This part closes the gear case of a robot vacuum's brush roller and carries its outer shaft ends. Datum: motor shaft, x toward the output, z from the motor's face.

- The base ends in a flat joint at z 7.5. Its outline has radius 14.8 round x 0 and 12.5 round x 41.7, joined by tangents, plus round ears of radius 3.7 at the rear fixings.
- Fixing holes in the base: (-9.5, 0) and (32, ±10.6), for 2.2 mm screws.
- Two fixed 2 mm steel pins at x 10.5 and 23.1 end at z 12.9.
- The output gear at x 41.7 has a tip radius of 10.3 and a 4 mm journal that ends at z 12.9.
- All three gears end at z 11.
- Room ends at z 14.8 in the floor's slot, which only the output end enters, and at z 17.5 above the floor, where the 1.8 mm high screw heads stand.
- 200,000 a year.
- Peak output torque is 0.15 N m, at 9.6 mm pitch radius, through an idler at x 23.1.

Shaft spacing must hold under load, so the lid is moulded in glass-filled nylon, PA6-GF30. It is a shallow dish from the joint to z 14.5, with a 2 mm end wall and side walls of about 1.9. That leaves about 0.2 mm round the output gear.

The idler is the hard case, because both tooth forces push the same way: 2 × 0.15 / 0.0096 = 31 N. About 19 N of it reaches the lid, through the 1.2 mm of a 2 mm pin that bear between the chamfers, or 8 MPa. The nylon carries that.

Bosses come down to z 11.2, just above the gears, and limit their end play. The pin holes are 2.05 mm, so the lid drops over pins that the base already holds. The output journal runs in a 4.2 mm hole. All these holes are blind, which keeps dust out. Three tapered clearance holes take the screws.

The model, in FreeCAD:

```python
"""Roller case lid."""

import math

import FreeCAD as App
import Part
from FreeCAD import Vector

DRAFT, SHORT_DRAFT = 0.55, 1.5  # degrees, on tall walls and on short ones
SMALL_ROOT_R = 0.6
SMALL = 2.2
LARGE = 2.9
CLEAR = {SMALL: 2.5, LARGE: 3.2}
RUN = 0.2  # play of the output journal, across
ROLLER_STAGES = ((0.5, 12, 30), (0.6, 12, 30), (0.6, 30, 32))
ROLLER_CASE_W = 14.5
ROLLER_CASE_SCREWS = ((-9.5, 0), (32, 10.6), (32, -10.6))
UP = Vector(0, 0, 1)


def sin(degrees):
    return math.sin(math.radians(degrees))


def cos(degrees):
    return math.cos(math.radians(degrees))


def tan(degrees):
    return math.tan(math.radians(degrees))


def polar(radius, angle, centre=(0, 0)):
    return centre[0] + radius * cos(angle), centre[1] + radius * sin(angle)


def link(a, ra, b, rb, start, end, taper):
    """Two circles and the tangents between them, narrowing by the taper from start up to end."""
    way = math.degrees(math.atan2(b[1] - a[1], b[0] - a[0]))
    turn = math.degrees(math.acos((ra - rb) / math.dist(a, b)))
    height = end - start
    less = height * tan(taper)

    # round ends
    end_a = Part.makeCone(ra, ra - less, height, Vector(*a, start), UP, 360 - 2 * turn)
    end_a.rotate(Vector(*a, start), UP, way + turn)
    end_b = Part.makeCone(rb, rb - less, height, Vector(*b, start), UP, 2 * turn)
    end_b.rotate(Vector(*b, start), UP, way - turn)

    # straight middle
    low, high = [
        [
            Vector(*spot, z)
            for spot in (
                a,
                polar(ra - inset, way - turn, a),
                polar(rb - inset, way - turn, b),
                b,
                polar(rb - inset, way + turn, b),
                polar(ra - inset, way + turn, a),
            )
        ]
        for z, inset in ((start, 0), (end, less))
    ]
    rings = [low, high]
    for i in range(len(low)):
        j = (i + 1) % len(low)
        rings.append([low[i], low[j], high[j], high[i]])
    faces = [Part.Face(Part.makePolygon(ring + ring[:1])) for ring in rings]
    middle = Part.makeSolid(Part.makeShell(faces))

    return middle.multiFuse([end_a, end_b]).removeSplitter()


def boss(spots, d, root, tip, taper=DRAFT):
    """Round posts, d across at the tip."""
    height = abs(tip - root)
    way = Vector(0, 0, math.copysign(1, tip - root))
    return [
        Part.makeCone(d / 2 + height * tan(taper), d / 2, height, Vector(*spot, root), way)
        for spot in spots
    ]


def hole(spots, d, mouth, end, lead=0.3):
    """Holes with a lead-in at the mouth."""
    pins = []
    for spot in spots:
        base = Vector(*spot, mouth)
        pin = Part.makeCylinder(d / 2, end - mouth, base)
        pins.append(pin.fuse(Part.makeCone(d / 2 + lead, d / 2, lead, base)))
    return pins


def spacing(stage):
    return stage[0] * (stage[1] + stage[2]) / 2


def in_line(stages):
    return [(sum(map(spacing, stages[:k])), 0) for k in range(len(stages) + 1)]


ROLLER_SHAFTS = in_line(ROLLER_STAGES)
ROLLER_JOINT, ROLLER_GEARS_Z = 7.5, (3.2, 11)


def roller_case(inset, end):
    """The case outline or, with an inset, the room in it, from the joint up to end."""
    height = end - ROLLER_JOINT
    more = height * tan(SHORT_DRAFT)
    body = link(ROLLER_SHAFTS[0], 14.8 - inset, ROLLER_SHAFTS[-1], 12.5 - inset,
                ROLLER_JOINT, end, SHORT_DRAFT)
    ears = []
    for spot in ROLLER_CASE_SCREWS[1:]:
        base = Vector(*spot, ROLLER_JOINT)
        if inset:
            ear = Part.makeCone(2.5, 2.5 + more, height, base)
            ear.rotate(base, UP, math.copysign(90, spot[1]))  # seam outside the room
        else:
            ear = Part.makeCone(3.7, 3.7 - more, height, base)
        ears.append(ear)
    if inset:
        return body.cut(ears).Solids[0]
    return body.multiFuse(ears).removeSplitter()


def case_half(face, wall):
    """A dish from the joint to its outer face, with a round corner inside."""
    floor = face - wall
    hollow = roller_case(1.9, floor)
    edges = [e for e in hollow.Edges if e.BoundBox.ZMin > floor - 0.01]
    return roller_case(0, face).cut(hollow.makeFillet(SMALL_ROOT_R, edges))


seat = ROLLER_GEARS_Z[1] + 0.2
lid = case_half(ROLLER_CASE_W, 2)
lid = lid.multiFuse(
    boss(ROLLER_SHAFTS[1:3], 4.6, ROLLER_CASE_W - 1, seat)
    + boss(ROLLER_SHAFTS[3:], 7.5, ROLLER_CASE_W - 1, seat)
    + boss(ROLLER_CASE_SCREWS[:1], 5, ROLLER_CASE_W - 1, ROLLER_JOINT, SHORT_DRAFT)
).removeSplitter()
lid = lid.cut(
    hole(ROLLER_SHAFTS[1:3], 2.05, seat, ROLLER_CASE_W - 1)
    + hole(ROLLER_SHAFTS[3:], 4 + RUN, seat, ROLLER_CASE_W - 1)
    + boss(ROLLER_CASE_SCREWS, CLEAR[SMALL] - 0.1, ROLLER_JOINT, ROLLER_CASE_W, 1)
)

result = lid.removeSplitter()
Part.show(result)
```
